Each anticlockwise rotor of a spray drone has two folding blades, and 1,600 of these are needed a year. A blade swings on a vertical 10 mm steel bush 34 mm from the rotor's axis, between nylon washers 26 mm across that stand 8 mm apart, and a hub block's face lies 16 mm behind the pivot. Each must lift 49 N at 3,000 rpm and 98 N at 4,300 rpm, pass a neighbouring rotor 963 mm away, and fold back along an arm whose hinge is 425 mm from the rotor's axis, in pesticide spray and sun.

A twisted blade in this number calls for injection moulding. PA6-GF30 gives stiffness at low mass, and the gate is at the root.

The tip is 398 mm from the pivot. This leaves 99 mm between neighbouring rotors and ends short of the arm's hinge when folded. The chord peaks at 73 mm, about a quarter of the way out. Pitch falls from 18° to 6.5° at the tip, because the tip meets the air faster.

The blade weighs about 80 g, centred 185 mm from the rotor's axis. At 450 rad/s it pulls 0.080 × 0.185 × 450² = 3.0 kN. The shank's 160 mm² carries that at 19 MPa, and the eye's 132 mm² beside the bush at 23 MPa, with a higher peak at the bore's edge; bending from lift comes on top and needs an endurance test.

The eye is 30 mm across, 1 mm clear of the hub block, and 8 mm thick. Rings 1.8 mm deep are cored out under the washers to thin the thick plastic. The eye ramps down to the shank, which is at least 6 mm thick there right out to its edges, and so meets the ramp above its foot. A 5.5 mm shank that thinned toward its edges would be 2 g lighter, but 10 mm off the centre line it would leave a sharp step 0.8 mm high on each face, where a crack could start. The edges thin to 0.8 mm by 80 mm from the pivot. A blunt bend of about 31° is left where ramp and shank meet, and the endurance test must cover it too.

The model, in build123d:

```python
"""Blade CCW. The origin is on the bush's axis, 34 mm from the rotor's, at half the eye's thickness; x runs out to the tip, z up."""

import math
from functools import cache
from build123d import *

def cos(degrees):
    return math.cos(math.radians(degrees))


def tan(degrees):
    return math.tan(math.radians(degrees))


BLADE_EYE = 30
BLADE_T = 8
BLADE_BUSH = 10
BLADE_LAND = 0.8
BLADE_ROOT_LANDS = {0: 6, 16: 6, 34: 3.4, 56: 1.6}  # by x: near the eye the edges are thicker, so that its rim leaves no step on the shank
BLADE_RAMP, BLADE_CORING = (2, 1.2), (18, 24, 1.8)  # a ring is cored out of each face of the eye, under the washers: its bore, outside and depth
BLADE_ROWS = [(0, 13, -13, 0, 6, 0, 0, 0.5), (16, 14, -14, 0, 6, 0, 0, 0.5), (34, 15, -18, 6, 5.4, 0.3, 0, 0.7), (56, 19, -30, 14, 5, 1, 0, 0.9),
              (80, 23, -41, 18, 4.6, 1.8, 0, 1), (106, 25, -45, 17.5, 4.4, 2.2, 0, 1), (135, 24, -41, 15.5, 4.3, 2.1, 0, 1), (170, 22, -36, 13.5, 4.1, 1.9, 0, 1),
              (210, 20, -31, 11.5, 3.8, 1.7, -0.5, 1), (250, 18, -27, 10, 3.5, 1.5, -1, 1), (290, 16, -24, 9, 3.1, 1.3, -1.5, 1), (325, 15, -21, 8, 2.8, 1.1, -2, 1),
              (355, 13, -17, 7.5, 2.5, 0.9, -2.5, 1), (380, 10, -14, 7, 2.1, 0.6, -3, 1), (398, 5, -10, 6.5, 1.6, 0.3, -3.5, 1)]


def outline(points, plane=Plane.XY, radius=0, hollows=(), hollow_radius=0):
    """A closed outline with rounded corners; those listed as hollows take the cutter's radius."""
    with BuildSketch(plane) as sketch:
        with BuildLine():
            Polyline(*points, close=True)
        make_face()
        if radius:
            for corner in points:
                fillet(sketch.vertices().sort_by_distance(corner)[0], hollow_radius if corner in hollows else radius)
    return sketch.sketch


def half_section(points):
    """The section of a round piece, from (radius, z) points."""
    return outline(points, Plane.XZ)


def ring_section(bore, outside, z0, z1):
    return half_section([(bore / 2, z0), (outside / 2, z0), (outside / 2, z1), (bore / 2, z1)])


def blade_points(row, hand, side):
    """Points across the blade from its leading edge: on its top (side 1) or its underside (-1)."""
    x, lead, trail, angle, thick, camber, droop, tail = row
    land = BLADE_ROOT_LANDS.get(x, BLADE_LAND)
    fullest = 0.5 / (0.5 + tail)
    points = []
    for k in range(11):
        s = (9 * (1 - cos(18 * k)) / 2 + k / 10) / 10  # closer together toward the edges, but not so close that the curve doubles back on a flat face
        y = lead + (trail - lead) * s
        shape = (s / fullest) ** 0.5 * ((1 - s) / (1 - fullest)) ** tail
        points.append(Vector(x, hand * y, droop + y * tan(angle) + 4 * camber * s * (1 - s) + side * (land + (thick - land) * shape) / 2))
    return points


def blade_section(row, hand):
    top, under = blade_points(row, hand, 1), blade_points(row, hand, -1)[::-1]
    steps = list(range(len(top)))
    return Face(Wire([Edge.make_spline(top, parameters=steps), Edge.make_line(top[-1], under[0]), Edge.make_spline(under, parameters=steps), Edge.make_line(under[-1], top[0])]))


def blade_loft(hand):
    with BuildPart() as part:
        loft([blade_section(row, hand) for row in BLADE_ROWS])
    return part.part


def blade(hand):
    with BuildPart() as part:
        add(blade_loft(hand))
        r, z, (run, fall) = BLADE_EYE / 2, BLADE_T / 2, BLADE_RAMP
        eye = [(0, -z), (r - run, -z), (r, fall - z), (r, z - fall), (r - run, z), (0, z)]  # it ramps down to the shank, which meets the ramp above the rim, so that no step notches it
        revolve(outline(eye, Plane.XZ.rotated((0, 0, 135))), Axis.Z)
        Cylinder(BLADE_BUSH / 2 + 0.1, 2 * BLADE_T, mode=Mode.SUBTRACT)
        for s in (1, -1):
            revolve(ring_section(*BLADE_CORING[:2], s * (BLADE_T / 2 - BLADE_CORING[2]), s * BLADE_T), Axis.Z, mode=Mode.SUBTRACT)
    return part.part


@cache
def make_blade_ccw():
    return blade(1)


result = make_blade_ccw()
```
